- Stands behind a robot's cart and leads a 25 mm conduit from the cart up and over toward the arm.
- Datum: lower edge of an upright steel rail, 40 mm high and 6 mm thick, on the post's middle line. X runs along the rail, Z up.
- Rail: M6 threads at Z 9 and 31; the M6x40 screws come from behind, through a steel plate 28 mm wide, 42 mm high and 4 mm thick, and through the post.
- Two bought conduit holders, each with one M5 screw and a foot about 31 mm long. The conduit runs 38 mm from the foot's face.
- First holder: on the +X side at Z 141, conduit upright.
- Second holder: on top, near Z 189. There the conduit leaves toward -X, rising at 35°.
- Load: the conduit may pull 50 N at the top, any way.
- Dusty workshop. 50 a year.

A length of 30 x 30 mm slotted aluminium profile gives a stiff post with flat sides for the holders, and needs little more than a saw, a drill and a tap.

The top is mitred at 35°, so the second holder simply stands on the cut and sends the conduit off at the right slope. A square end would need a wedge. The post is 203 mm long on its axis and starts 14 mm below the rail's edge.

A pull of 50 N about 200 mm above the screws makes 10 N m. Shared by two M6 screws 22 mm apart, that is about 455 N, which they hold easily. Their 6.6 mm holes go through the whole profile. The steel plate under their heads bridges the 8 mm slot: a 10 mm head alone would bear on 1 mm of lip at each side, and crush it.

Both M5 threads are cut in the profile's core, 13 mm across: one through the side for the first holder, one square to the mitre for the second. Stock profile of this size nearly always has a bore of about 7 mm down its middle, which would leave the side screw about 3 mm of thread and the top one hardly any. So an aluminium rod that fills the bore is bonded in with epoxy, and the mitre is sawn and the threads are cut once the glue is hard. On the post's axis the rod reaches 60 mm down from the cut, 12 mm past the middle of the side screw, which pins it as well. Post and rod are drawn as one piece, with the bore open below the rod.

CAD program (build123d, mm):

```python
"""Post. Z is 0 on the floor, 459 below the rail's lower edge; the post's axis is X = Y = 0, and the rail's outer face lies on Y = -15."""

from build123d import *

CLEARANCE = {2.5: 2.9, 3: 3.4, 4: 4.5, 5: 5.5, 6: 6.6, 8: 9, 10: 11, 12: 13.5}
PITCH = {2.5: 0.45, 3: 0.5, 4: 0.7, 5: 0.8, 6: 1, 8: 1.25, 10: 1.5, 12: 1.75, 14: 2, 16: 1.5, 20: 1.5, 25: 1.5, 32: 1.5}  # from M16 the fine threads of glands and connectors
POST = 30
POST_Z = (445, 648)
POST_SCREWS = (468, 490)


def frame(origin, x, z):
    return Location(Plane(origin, x_dir=x, z_dir=z))


def outline(points, plane=Plane.XY, radius=0):
    with BuildSketch(plane) as sketch:
        Polygon(*points, align=None)
        if radius:
            fillet(sketch.vertices(), radius)
    return sketch.sketch


def drill(places, d, depth):
    with Locations(*places):
        Cylinder(d / 2, depth, align=(Align.CENTER, Align.CENTER, Align.MAX), mode=Mode.SUBTRACT)


def clear(places, d, depth):
    drill(places, CLEARANCE[d], depth)


def tap(places, d, depth):
    """A blind thread, drilled three pitches deeper."""
    drill(places, d, depth)
    drill(places, round(d - PITCH[d] + 0.01, 1), depth + 3 * PITCH[d])


def from_front(x, places):
    return [frame((x, y, z), (0, 1, 0), (1, 0, 0)) for y, z in places]


def on_rear(y, places):
    return [frame((x, y, z), (1, 0, 0), (0, 1, 0)) for x, z in places]


def post_outline():
    half = POST / 2
    side = [(half - 1.5, -half), (half, -half + 1.5), (half, -4), (half - 2.2, -4), (half - 2.2, -8), (half - 4.5, -8), (half - 8.5, -4), (half - 8.5, 4), (half - 4.5, 8), (half - 2.2, 8), (half - 2.2, 4), (half, 4)]
    return [(round(x * c - y * s, 3), round(x * s + y * c, 3)) for c, s in ((1, 0), (0, 1), (-1, 0), (0, -1)) for x, y in side]


POST_HOLDER_Z, POST_TILT = 600, 35
POST_BORE, POST_ROD_Z = 7, 588  # the stock profile's bore, and the lower end of the aluminium rod that is bonded in it for the M5 threads
POST_TOP = Pos(0, 0, POST_Z[1]) * Rot(0, POST_TILT, 0)

with BuildPart() as part:
    extrude(outline(post_outline(), Plane.XY.offset(POST_Z[0])), POST_Z[1] - POST_Z[0] + POST, dir=(0, 0, 1))  # 30 x 30, slot 8
    split(bisect_by=Plane(POST_TOP), keep=Keep.BOTTOM)
    drill([Pos(0, 0, POST_ROD_Z)], POST_BORE, POST_ROD_Z - POST_Z[0])  # above this the rod fills the bore, and is drawn as one with the post
    clear(on_rear(POST / 2, [(0, z) for z in POST_SCREWS]), 6, POST)
    drill(from_front(POST / 2, [(0, POST_HOLDER_Z)]), 5, POST)
    tap([POST_TOP * Pos(2.5, 0, 0)], 5, 8)

result = part.part
```
